We need a holder that presents a specimen to an inverted microscope, looking up from below. It takes either an ISO 8037 slide, 76 × 26 × 1 mm, or a 35 mm dish, about 40 mm across. Visitors load slides by hand, so both long edges need room for a finger and thumb.

The holder sits on the floor of a platform's well; take that floor as height zero and the optical axis as centre. The well is 99 × 73 mm, with M3 threads at (±41, ±28) and an opening of 74 × 58 mm in its floor. The holder is lowered in through a cover window of 94 × 68 mm with 4 mm corner radii.

The slide's underside belongs at 2 mm. Two spring clips pivot on M3 screws at (±17, 26). Their feet are level with the face they pivot on, and should lie on the slide.

It carries up to 5 N, is wiped with 70% ethanol and comes out for washing. Build rate is 200 a year.

One flat plate can serve both specimens if their seats are cut into each other. It is 93.6 × 67.6 × 3 mm, which passes the cover's window with 0.2 mm on each side.

The slide nest is 77 × 26.6 mm and 1 mm deep. That puts the slide's underside at 2 mm and its top flush with the plate, where the clips' feet lie. A cutter leaves round corners and a slide has square ones, so each corner is relieved with a 5 mm bore. The 62 × 22 mm view opening leaves ledges 7.5 mm long at the ends.

The dish seat is 40.5 mm across and 1.5 mm deep, around a 30 mm opening. What remains of it is four arcs, which still centre the dish.

A slot of 16 × 58 mm crosses the middle and gives 16 mm of finger room beyond each long edge of the slide.

I mill it from aluminium 6061-T6 and anodise it for the ethanol. Countersunk M3 screws sit flush, so the clips swing over them.

CAD program (FreeCAD, mm):

```python
"""Slide holder; the floor of the platform's well is at z = 5, the optical axis at x = y = 0."""

import FreeCAD as App
import Part
from FreeCAD import Vector

CLEAR = {2: 2.4, 2.5: 2.9, 3: 3.4, 4: 4.5, 5: 5.5, 6: 6.6}
WINDOW = (94, 68)
HOLDER_Z, HOLDER_T, SLIDE, NEST = 5, 3, (76, 26, 1), (77, 26.6)  # ISO 8037 slide
DISH_SEAT, DISH_DEPTH, DISH_HOLE = 40.5, 1.5, 30  # 35 mm Petri dish
HOLDER_TOP = HOLDER_Z + HOLDER_T
HOLDER_SCREWS = [Vector(sx * 41, sy * 28, HOLDER_TOP) for sx in (-1, 1) for sy in (-1, 1)]
CLIPS = [Vector(x, 26, HOLDER_TOP) for x in (-17, 17)]


def block(width, depth, zs, r=0):
    """A box about the z axis with rounded upright edges."""
    height = zs[1] - zs[0]
    box = Part.makeBox(width, depth, height, Vector(-width / 2, -depth / 2, zs[0]))
    if r:
        box = box.makeFillet(r, [e for e in box.Edges if e.BoundBox.ZLength > height / 2])
    return box


def pocket(body, width, depth, zs, r=0):
    return body.cut(block(width, depth, zs, r))


def holes(body, places, d, z0, z1):
    for place in places:
        base = place + Vector(0, 0, min(z0, z1))
        body = body.cut(Part.makeCylinder(d / 2, abs(z1 - z0), base))
    return body


def countersunk(body, screws, d, grip):
    body = holes(body, screws, CLEAR[d], 0, -grip)
    for screw in screws:
        body = body.cut(Part.makeCone(0, 1.14 * d, 1.14 * d, screw - Vector(0, 0, 1.14 * d)))
    return body


part = block(WINDOW[0] - 0.4, WINDOW[1] - 0.4, (HOLDER_Z, HOLDER_TOP), 4)
part = pocket(part, *NEST, (HOLDER_TOP - SLIDE[2], HOLDER_TOP))
corners = [Vector(sx * (NEST[0] / 2 - 1), sy * (NEST[1] / 2 - 1), HOLDER_TOP) for sx in (-1, 1) for sy in (-1, 1)]
part = holes(part, corners, 5, 0, -SLIDE[2])
part = pocket(part, 62, 22, (HOLDER_Z, HOLDER_TOP), 4)
part = holes(part, [Vector()], DISH_SEAT, HOLDER_TOP - DISH_DEPTH, HOLDER_TOP)
part = holes(part, [Vector()], DISH_HOLE, HOLDER_Z, HOLDER_TOP)
part = pocket(part, 16, 58, (HOLDER_Z, HOLDER_TOP), 6)  # room for fingers at the slide's edges
part = countersunk(part, HOLDER_SCREWS, 3, HOLDER_T)
part = holes(part, CLIPS, 3, 0, -HOLDER_T)

result = part.removeSplitter()
Part.show(result)
```
